This part carries a mud flap or wheel guard under an outrigger of a port vehicle. The outrigger's floor is 10 mm steel, 480 mm wide, with three M10 threads on its centre line, 250 mm apart. The flap's two side cheeks are welded on below, with their outer faces 700 mm apart. Its sheet starts about 220 mm to the wheel side of that centre line, and comes to between 55 and 60 mm short of it, 225 mm further down. Sheet and cheeks weigh up to 25 kg, get shaken and splashed, and have to come off from below with a socket wrench. A wheel guard's bolts stand over the cabinet, whose roof is 143 mm under the outrigger's floor, and a vent on it 103 mm; there the wrench comes in from the vehicle's side. Yearly need: 320.

A flat plate does the job: S235, laser-cut, 260 × 700 × 8 mm. Its length matches the cheeks' outer faces, so both weld on at its ends.

The plate is placed off centre. It reaches 230 mm toward the wheel, to cover the top of the sloping sheet, and only 30 mm past the bolt line on the other side. The three 11 mm holes therefore lie behind the sheet, with about 55 mm between their axes and its lowest part, which leaves room for a socket. Over the cabinet's vent, 95 mm are left under the plate; a 3/8 inch ratchet with a short socket takes about 60 mm, and the bolt backs out by 12 mm before it is free. The clearance of 1 mm on M10 takes up some scatter between the welded outrigger and the welded flap. No bend is needed, because the outrigger's floor is flat where the bolts are.

CAD program (CadQuery, mm):

```python
"""Flap foot, drawn in its place on the vehicle: x from the middle of the axle pair, y from the flap's middle, z from the ground.
The wheel lies toward -x, the bolt line is at x = 1840, and the upper face, at z = 1268, meets the outrigger's floor."""

import cadquery as cq

HALF_WIDTH = 1450
OUTRIGGER_OFF = 1840  # from the middle of the axle pair
OUTRIGGER_Z = 1268
CHANNEL_W = 480
FLAP_Y = 750
FOOT_T = 8
FOOT_W = 260
FLAP_X = OUTRIGGER_OFF - CHANNEL_W / 2 + 10
FLAP_BOLT_Y = (850, 1100, 1350)
FLAP_TOP = OUTRIGGER_Z - FOOT_T
CLEAR = {3: 3.4, 4: 4.5, 6: 6.6, 8: 9, 10: 11, 12: 13.5, 16: 17.5, 20: 22, 24: 26}  # clearance holes, ISO 273
EDGE_BREAK = 0.3  # every cut, sawn or machined edge is broken so by hand, before coating; it is drawn on the outlines and windows of the outer plates

FLAP_HALF, FLAP_MID = (HALF_WIDTH - FLAP_Y) / 2, (HALF_WIDTH + FLAP_Y) / 2

foot = (
    cq.Workplane("XY", origin=(FLAP_X, 0, FLAP_TOP))
    .box(FOOT_W, 2 * FLAP_HALF, FOOT_T, centered=(False, True, False))
    .faces("<Z or >Z")
    .edges()
    .chamfer(EDGE_BREAK)
    .faces(">Z")
    .workplane(origin=(OUTRIGGER_OFF, 0, OUTRIGGER_Z))
    .pushPoints([(0, y - FLAP_MID) for y in FLAP_BOLT_Y])
    .hole(CLEAR[10])
)

result = foot
```
